A sanding pad turns freely on an orbiting bearing, and when it leaves the work it tends to run up to the spindle's 10,000 rpm. A part between the fixed shroud and the pad must brake that rotation and keep dust out. Take the flat back of the pad as zero: it is flat to a radius of 63 mm and orbits on a radius of 2.5 mm. The shroud's lower face is 13.5 mm up, and from it a ring of 85 mm diameter reaches 3.5 mm down to a bead of 86.6 mm; three lugs on this ring stand out 1.5 mm, 5 mm wide and 2 mm high. Counterweights sweep a radius of 37 mm inside. It wears, so it must come off without tools; 200 are fitted a year.

Steady light rubbing brakes the pad, and a soft lip gives that while following small tilts. The part is one NBR ring, compression moulded in a mould of two plates.

The lip is 107 mm across at its widest. Even with the 2.5 mm orbit it stays on the flat of the pad. When free it reaches 0.9 mm below the pad's back, so fitting the pad bends it and sets the pressure. In a pure orbit it rubs at only 0.0025 × 1,047 = 2.6 m/s. A sloping wall about 2 mm thick joins it to a 93 mm waist and lets it flex.

The top fits the 85 mm ring over 3.5 mm without stretch and snaps behind the bead, which alone holds it, so it pulls off by hand. The pad is in its way and must be unscrewed first; that does take a tool, a flat 17 mm spanner on the pad's spindle. So as drawn the need to come off without tools is missed. The change lies in the head, not in this ring: the pad's spindle must get a lock that is worked by hand in place of the spanner, so that the pad too unscrews by hand. Three notches fit over the lugs with 0.3 mm of play and stop the seal from turning with the pad. Small pips stand round the outside.

The part in build123d (millimetres):

```python
"""Brake seal. A rubber lip that rubs on the pad's backing: it keeps dust out and the pad from racing."""

from build123d import *

PAD_H = 12.5
SKIRT_Z = 26
SHROUD_PLAY = 0.3
SEAL_D, SEAL_WAIST, SEAL_PIPS = 107, 93, 24
SEAL_SEAT = 85
SEAL_GRIP = 3.5
SEAL_LIP = 0.9
LUGS, LUG_REACH, LUG_W, LUG_H = 3, 1.5, 5, 2  # they keep the seal from turning with the pad
LOW, HIGH = (Align.CENTER, Align.CENTER, Align.MIN), (Align.CENTER, Align.CENTER, Align.MAX)
SEAL_H = SKIRT_Z - PAD_H
SEAL_INSIDE = [(SEAL_D / 2 - 2.5, 0), (SEAL_D / 2 - 3, 2.2), (SEAL_WAIST / 2 - 1.5, 6), (SEAL_WAIST / 2 - 2, SEAL_H - SEAL_GRIP), (SEAL_SEAT / 2, SEAL_H - SEAL_GRIP), (SEAL_SEAT / 2, SEAL_H)]

with BuildPart() as seal:
    with BuildSketch(Plane.XZ) as lip:
        Polygon(*SEAL_INSIDE[::-1], (SEAL_D / 2 - 1.8, -SEAL_LIP), (SEAL_D / 2 - 0.8, -SEAL_LIP), (SEAL_D / 2, 0), (SEAL_D / 2, 3.5), (SEAL_D / 2 - 2, 4), (SEAL_WAIST / 2 + 0.5, 7.5), (SEAL_WAIST / 2, SEAL_H), align=None)
        fillet(lip.vertices().group_by(Axis.X)[-1].sort_by(Axis.Y)[-1], 1.5)
    revolve(axis=Axis.Z)
    with Locations((0, 0, 4.2)), PolarLocations((SEAL_D + SEAL_WAIST) / 4, SEAL_PIPS):
        Cylinder(0.6, 2, align=LOW)
    with Locations((0, 0, SEAL_H)), PolarLocations(SEAL_SEAT / 2, LUGS):
        Box(2 * (LUG_REACH + SHROUD_PLAY), LUG_W + 2 * SHROUD_PLAY, LUG_H + SHROUD_PLAY, align=HIGH, mode=Mode.SUBTRACT)

result = seal.part
```
